A flexible mica heater, 60 mm wide, is wrapped round a steel vessel and burns out wherever it stands off the wall, so something must press it on evenly, cold or at 350 °C. At mid-height the heater's outside is an oval of 323.8 × 215.8 mm (end radius 78.9, side radius 212.2), leaning inward by 5° going down, and its ends stand 14 mm apart at the middle of one long side. There, two M4 screws, 15 mm above and below mid-height, each pull with 45 N through a 7.5 mm spring, and an upright mica sheet stands in front of the heater, 16 mm off at mid-height and 13.5 mm at the heater's top edge. Four pins on the vessel, 4 mm long, stand under the heater's lower edge and keep heater and strap from working down the taper. Production is 30,000 a year.

Only a band as wide as the heater leaves no edge unpressed, so the strap is 60 mm wide and shaped to the same leaning oval. Its flat blank has to be bowed to lie on that cone.

It is 0.6 mm 430 stainless, which stands the heat. Two lugs turn outward at the heater's ends, 11 mm high and so clear of the mica sheet. The screws pass 6.5 mm out from the heater, which bends the lugs' root with 90 N × 6.2 mm / 3.6 mm³ = 155 MPa. At 0.4 mm the same sum gives 350 MPa, too much for this steel.

The lugs stand 8 mm apart, which leaves travel for tightening. If the strap runs 150 K hotter than the vessel, its 850 mm grow by 1.4 mm more, and the springs take that up.

The part in FreeCAD (millimetres):

```python
"""Band clamp."""

from math import asin, atan2, cos, degrees, pi, radians, sin, tan
import FreeCAD as App
import Part
from FreeCAD import Vector

LENGTH, WIDTH, END_R = 378, 270, 106
END_X = LENGTH / 2 - END_R
SIDE_Y = (END_X**2 - (WIDTH / 2 - END_R) ** 2) / (WIDTH - 2 * END_R)
SIDE_R = WIDTH / 2 + SIDE_Y
END_ANGLE = degrees(atan2(SIDE_Y, END_X))  # half of an end arc
M4_HOLE = 4.5
FOOT_H = 18
BASE_H = 15.5
SHELL_H = 125.5
TAPER = 5  # degrees, the lean of the vessel's wall
SLOPE = tan(radians(TAPER))
WELL_INSET = 23
BELT_Z = 95
BELT_W = 60
BELT_T = 1.5
STRAP_T, LUG_GAP, LUG_H, LUG_R, LUG_HOLE_H, LUG_PITCH = 0.6, 8, 11, 1.5, 6.5, 30
SHELL_Z = FOOT_H + BASE_H
WELL_Z = SHELL_Z + SHELL_H
BELT_INSET = WELL_INSET + SLOPE * (WELL_Z - BELT_Z)
STRAP_INSET = BELT_INSET - BELT_T
LUG_HOLES = [(STRAP_INSET - SLOPE * z - WIDTH / 2 - LUG_HOLE_H, z) for z in (-LUG_PITCH / 2, LUG_PITCH / 2)]
HEEL_X = LUG_GAP / 2 + STRAP_T + LUG_R


def strap_side(inset, t):
    """Points along the strap from lug tip to lug tip, at depth t in its thickness."""
    reach = SIDE_R - inset + LUG_R + STRAP_T
    angle = asin(HEEL_X / reach)
    bend_y = SIDE_Y - reach * cos(angle)
    lug_r = LUG_R + STRAP_T - t
    side_r = SIDE_R - inset + t
    end_r = END_R - inset + t
    lug_mid = 3 * pi / 4 + angle / 2
    side_mid = (angle + pi / 2 - radians(END_ANGLE)) / 2
    x = END_X + end_r * cos(radians(END_ANGLE))
    y = end_r * sin(radians(END_ANGLE))
    right = [
        (LUG_GAP / 2 + t, inset - WIDTH / 2 - LUG_H),
        (LUG_GAP / 2 + t, bend_y),
        (HEEL_X + lug_r * cos(lug_mid), bend_y + lug_r * sin(lug_mid)),
        (side_r * sin(angle), SIDE_Y - side_r * cos(angle)),
        (side_r * sin(side_mid), SIDE_Y - side_r * cos(side_mid)),
        (x, -y),
        (END_X + end_r, 0),
        (x, y),
    ]
    left = [(-px, py) for px, py in reversed(right)]
    return right + [(0, WIDTH / 2 - inset + t)] + left


def strap_plan(inset, z):
    """The strap with its two lugs, round an oval of that inset."""
    inner, outer = [[Vector(x, y, z) for x, y in strap_side(inset, t)] for t in (0, STRAP_T)]
    plan = []
    tip = outer[0]
    for path in (inner, outer[::-1]):
        plan.append(Part.LineSegment(tip, path[0]))
        plan.append(Part.LineSegment(path[0], path[1]))
        for start, mid, end in zip(path[1:-2:2], path[2:-1:2], path[3:-1:2]):
            plan.append(Part.Arc(start, mid, end))
        plan.append(Part.LineSegment(path[-2], path[-1]))
        tip = path[-1]
    return Part.Wire([curve.toShape() for curve in plan])


plans = [strap_plan(STRAP_INSET - SLOPE * z, z) for z in (-BELT_W / 2, BELT_W / 2)]
holes = [
    Part.makeCylinder(M4_HOLE / 2, 2 * LUG_GAP, Vector(-LUG_GAP, y, z), Vector(1, 0, 0))
    for y, z in LUG_HOLES
]
clamp = Part.makeLoft(plans, True, True).cut(holes)

result = clamp
Part.show(result)
```
